I need the sliding leg of a parking stand for a tiller. It runs in a guide with a 32 mm square bore, 4 mm corner radii, 76 mm long, that leans 10° from upright, and is held by a 10 mm pin that crosses the guide at mid-length. Measured down the guide from the pin, the leg's lower end must lock at 294 mm for parking, at 262 mm as a second height, and no lower than 65 mm for work. A flat foot is fixed to that end and must not touch the guide. The leg may take the machine's whole weight, 2.6 kN, and a 1 kN sideways drag if the machine is pushed on the ground. Outdoors; 400 a year.

Sideways drag is the hard case. When parked, the leg sticks out 256 mm below its guide, so 1 kN bends it with 256 N m. A 30 mm square tube with a 3 mm wall sees about 110 MPa at the guide's edge, and about 140 MPa across the pin hole that then lies just inside the guide. S235 stands both. As the guide leans 10°, the whole weight can bend the leg too, with up to 2,600 N × 256 mm × sin 10° = 116 N m. Weight and drag together are worst when the drag runs cornerwise to the tube: about 190 MPa at the guide's edge and 205 MPa across the hole, still below the 235 MPa at which S235 yields. The tube slides in the 32 mm bore with 1 mm of play on each side.

Three 10.5 mm cross holes give the three positions. From the lower end they lie at 294, 262 and 62 mm. In the last one the foot stops 24 mm short of the guide.

The tube is 308 mm long, so 14 mm remain above the top hole. There the pin presses on two 3 mm walls with 2,600 / (2 × 3 × 10) = 43 MPa. The leg is sawn from stock, drilled, notched, welded to its foot and painted. Without a drain, rain that falls in at the open top stands up to 57 mm deep on the foot and rusts the bare inside. So there is a notch 8 mm wide and 5 mm high in the lower end of each of the two walls without cross holes, left open when the foot is welded on. One of them then lies at the low side of the leaning foot, whichever way round the leg is put in.

The model, in FreeCAD:

```python
"""Stand leg. z points up from the middle hole, where the pin sits at the second height."""

import FreeCAD as App
import Part
from FreeCAD import Vector

LEG = 30
LEG_WALL = 3
LEG_TOP = 46
LEG_LOW = -262
LEG_STOW = 200
LEG_PARK = 32  # the top hole, for parking
LOCK_HOLE = 10.5
DRAIN_W, DRAIN_H = 8, 5  # notches over the foot, left open by its weld

size = LEG
wall = LEG_WALL
low = LEG_LOW
high = LEG_TOP
pins = (LEG_PARK, 0, -LEG_STOW)


def rounded_bar(side, radius):
    bar = Part.makeBox(side, side, high - low, Vector(-side / 2, -side / 2, low))
    upright = [e for e in bar.Edges if e.BoundBox.ZLength > side]
    return bar.makeFillet(radius, upright)


outer = rounded_bar(size, 2 * wall)
bore = rounded_bar(size - 2 * wall, wall)
cross_holes = [
    Part.makeCylinder(LOCK_HOLE / 2, 100, Vector(-50, 0, z), Vector(1, 0, 0))
    for z in pins
]

# One cut along y notches both walls without cross holes
drains = Part.makeBox(DRAIN_W, 2 * size, DRAIN_H, Vector(-DRAIN_W / 2, -size, low))

result = outer.cut(bore).cut(cross_holes).cut(drains)
Part.show(result)
```
